This lid closes the top of a window cleaning robot and carries its button and status light. Origin: the robot's centre on the glass, z upward from it.

- It sits on a neck whose half-width at z = 64 grows from 45 mm at mid-length to 51.3 mm at x = ±64, in a half cosine wave, and whose ends are half-circles about x = ±72.5. It leans in by 2.5°.
- The neck's top follows z = 77.6 - x²/1380 - y²/430.
- Seats at z = 62, at the foot of 6.7 mm wells that place the lid, let 2.9 mm screws up from below at (±90, ±36).
- A tank fills the end at x < 0; its facing side is a 72 mm arc about x = -164 at z = 52.3 and leans away from the lid by 0.9° above that, and its top continues the lid's surface.
- Button: 23 x 13.5 mm with round ends, at x = -72.5, sliding along z. A flange 1.3 mm wide round its foot stops against the lid at z = 73.
- Light window: 7 x 2 mm at x = -54.5.
- A circuit board hangs below, top face at z = 67.7, with screws of 2.2 mm at (-72.5, ±12.5).
- No screw may show. 60,000 a year.

No screw may show, so everything hangs from the inside: four bosses down to z = 62 for the lid's own screws and two to z = 67.7 for the board. I mould it in ABS, and the core forms all of these in a straight pull.

The crown is a shallow dome, 2 mm thick, whose highest point is z = 81. Its edge turns down to 3.3 mm, which leaves a 0.1 mm seam over the neck, and overhangs the neck by a little over 1 mm so that the seam is hidden from above.

The button runs in a sleeve with 0.2 mm of play all round. The sleeve reaches down to z = 73, about 4 mm of guide, so that a press near one end tilts the long button less than a bare hole would allow. The light window has a shorter sleeve of its own.

At the tank the edge follows the 72 mm arc, upright and 0.2 mm outside it. The tank leans away by 0.9° from z = 52.3, so at the surface, 17 to 23 mm higher, the gap is about 0.5 mm: a visible line, across which the two surfaces run on in one curve.

The model, in build123d:

```python
"""Top cover."""

import math
from functools import cache
from build123d import *

AXLE_X = 72.5  # each wheel's axis from the middle
BODY_R = 68.5  # round ends of the housing, at the seam
THIN = 1.8  # wall of the inner mouldings
DRAFT = 1
NECK_R = 51.3
WAIST, WAIST_X = 6.3, 64  # the neck is drawn in as a hand grip
TOP_Z, DOME_LONG_R, DOME_CROSS_R = 81, 690, 215
COVER_WALL = 2
COVER_RIM = 3.3
COVER_LIP = 0.9
COVER_SCREWS = [(s * 90, t * 36) for s in (-1, 1) for t in (-1, 1)]
COVER_SEAT_Z = 62
PILOT_D = 2.3
BOSS_D = 6.2
SMALL_PILOT_D = 1.75
SMALL_BOSS_D = 4.6
BUTTON_X = -72.5
BUTTON_L = 23
BUTTON_W = 13.5
BUTTON_PLAY = 0.2
SLEEVE_Z = 73  # lower end of the button's guide
LIGHT_X, LIGHT_L, LIGHT_W = -54.5, 7, 2
SWITCH_H = 4.3
BOARD_T = 1.6
KEY_BOARD_Z = SLEEVE_Z - 1 - SWITCH_H - BOARD_T
KEY_SCREWS = [(BUTTON_X, -12.5), (BUTTON_X, 12.5)]
TANK_R, TANK_BACK_X, TANK_BACK_R, TANK_CORNER = 58.5, -92, 72, 5
TANK_GAP = 0.2
TANK_JOINT_Z = 50.5
TANK_FLANGE_Z = TANK_JOINT_Z + THIN
CUT, KEEP = Mode.SUBTRACT, Mode.INTERSECT


def tan(angle):
    return math.tan(math.radians(angle))


def polar(r, angle):
    return r * math.cos(math.radians(angle)), r * math.sin(math.radians(angle))


def drafted(outline, z0, z1, lean=DRAFT):
    """The outline at z0, narrowing toward z1."""
    solids = []
    for face in outline.faces():
        prism = Solid.extrude(face.moved(Pos(0, 0, z0)), (0, 0, z1 - z0))
        sides = [f for f in prism.faces() if abs(f.normal_at().Z) < 0.5]
        solids.append(prism.draft(sides, Plane((0, 0, z0), z_dir=(0, 0, z1 - z0)), lean) if lean else prism)
    return solids


def posts(places, d, z0, z1, lean=DRAFT):
    """Round bosses or core pins, d across at z0 and narrowing toward z1."""
    high = abs(z1 - z0)
    planes = [Plane((p[0], p[1], z0), z_dir=(0, 0, z1 - z0)) for p in places]
    return [Solid.make_cone(d / 2, d / 2 - high * tan(lean), high, p) if lean else Solid.make_cylinder(d / 2, high, p) for p in planes]


def bosses(places, d, root, tip):
    """Bosses that are d across at their tips."""
    return posts(places, d, tip, root, -DRAFT)


def pilots(places, mouth, floor, d=PILOT_D):
    """Cored holes for thread-forming screws, d across where the thread grips."""
    return posts(places, d + 0.1, mouth, floor, 0.55)


def stadium(r, half=AXLE_X, x=0):
    with BuildSketch() as plan:
        with Locations((x, 0)):
            SlotCenterToCenter(2 * half, 2 * r)
    return plan.sketch


def ease(x, x0, x1):
    """0 up to x0 and 1 from x1, with a smooth rise between."""
    return (1 - math.cos(math.pi * min(max((x - x0) / (x1 - x0), 0), 1))) / 2


def stations():
    """Places round the housing: x on the centre line, the way outward, and the run along the outline."""
    along = [0, 8, 16, 24, 30, 34, 37, 40, 43, 46, 49, 52, 55, 60, 66]
    quarter = [(x, 90, x) for x in along] + [(AXLE_X, a, AXLE_X + math.radians(90 - a) * NECK_R) for a in (90, 84, 76, 65, 52, 39, 26, 13, 0)]
    run = quarter[-1][2]
    half = quarter + [(x, -a, 2 * run - s) for x, a, s in quarter[-2::-1]]
    ring = half + [(-x, a + 180 if x >= 0 else a, 2 * run + s) for x, a, s in half[1:]]
    return [(x, Vector(*polar(1, a)), s) for x, a, s in ring]


def neck_r(x):
    return NECK_R - WAIST * (1 - ease(abs(x), 0, WAIST_X))


def loop(points):
    return Wire([Edge.make_spline(points, periodic=True, parameters=[s for *_, s in stations()])])


def neck_outline(grow, z):
    return loop([Vector(x, 0, z) + out * (neck_r(x) + grow) for x, out, _ in stations()[:-1]])


def dome_z(x, y=0):
    return TOP_Z - x * x / (2 * DOME_LONG_R) - y * y / (2 * DOME_CROSS_R)


@cache
def dome(drop=0):
    """All that lies under the cover's crown, lowered by drop."""
    a, b = AXLE_X + BODY_R + 5, BODY_R + 5
    sag_x, sag_y = TOP_Z - dome_z(a), TOP_Z - dome_z(0, b)
    poles = [[(i * a, j * b, TOP_Z - drop + (-sag_x if i else sag_x) + (-sag_y if j else sag_y)) for j in (-1, 0, 1)] for i in (-1, 0, 1)]
    return Solid.extrude(Face.make_bezier_surface(poles), (0, 0, -TOP_Z))


def tank_plan(r, grow=0, corner=TANK_CORNER, back=0):
    """The tank's lens: an arc about the wheel in front, a flatter one behind."""
    with BuildSketch() as plan:
        with Locations((-AXLE_X, 0)):
            Circle(r + grow)
        with Locations(Pos(TANK_BACK_X - TANK_BACK_R, 0) * Rot(0, 0, 180)):
            Circle(TANK_BACK_R + back + grow, mode=KEEP)
        fillet([v for v in plan.vertices() if abs(v.Y) > 20], corner + grow)
    return plan.sketch


def button_plan(grow=0):
    return stadium(BUTTON_W / 2 + grow, (BUTTON_L - BUTTON_W) / 2, BUTTON_X)


def light_plan(grow=0):
    return stadium(LIGHT_W / 2 + grow, (LIGHT_L - LIGHT_W) / 2, LIGHT_X)


def cover_body(grow, eased=False):
    """The cover's outline as a solid that leans in like the neck; eased, it breaks the edge that it makes with the crown."""
    def rail(back, rise):
        points = [Vector(x, 0) + out * (neck_r(x) + grow - back) for x, out, _ in stations()[:-1]]
        return loop([p + Vector(0, 0, dome_z(p.X, p.Y) + rise) for p in points])

    edge = [rail(0, -0.9), rail(0.3, -0.35), rail(1.8, 0.45)] if eased else []
    return Solid.make_loft([neck_outline(grow + 0.4, COVER_SEAT_Z - (1 if eased else 2)), *edge, neck_outline(grow - (2 if eased else 0.35), TOP_Z + 2)], ruled=True)


@cache
def make_cover():
    with BuildPart() as room:
        add(cover_body(COVER_LIP - COVER_WALL))
        add(dome(COVER_WALL), mode=KEEP)
        # inside: bosses for its own screws and the button board's, guides for the button and the light
        add(bosses(COVER_SCREWS, BOSS_D, TOP_Z, COVER_SEAT_Z) + bosses(KEY_SCREWS, SMALL_BOSS_D, TOP_Z, KEY_BOARD_Z + BOARD_T), mode=CUT)
        add(drafted(button_plan(BUTTON_PLAY + 1.5), SLEEVE_Z, TOP_Z, -DRAFT) + drafted(light_plan(1.5), SLEEVE_Z + 2, TOP_Z, -DRAFT), mode=CUT)
    with BuildPart() as cover:
        add(cover_body(COVER_LIP, eased=True))
        add(dome(), mode=KEEP)
        add(dome(COVER_RIM) - cover_body(-2 * COVER_WALL), mode=CUT)
        add(room.part, mode=CUT)
        add(pilots(COVER_SCREWS, COVER_SEAT_Z, COVER_SEAT_Z + 8.3), mode=CUT)
        add(pilots(KEY_SCREWS, KEY_BOARD_Z + BOARD_T, KEY_BOARD_Z + 7.3, SMALL_PILOT_D), mode=CUT)
        add(drafted(button_plan(BUTTON_PLAY), SLEEVE_Z, TOP_Z, 0.6), mode=CUT)
        add(drafted(light_plan(0.15), SLEEVE_Z + 2, TOP_Z, 0.6), mode=CUT)
        add(drafted(tank_plan(TANK_R, TANK_GAP), TANK_FLANGE_Z, TOP_Z, 0), mode=CUT)
    return cover.part


result = make_cover()
```
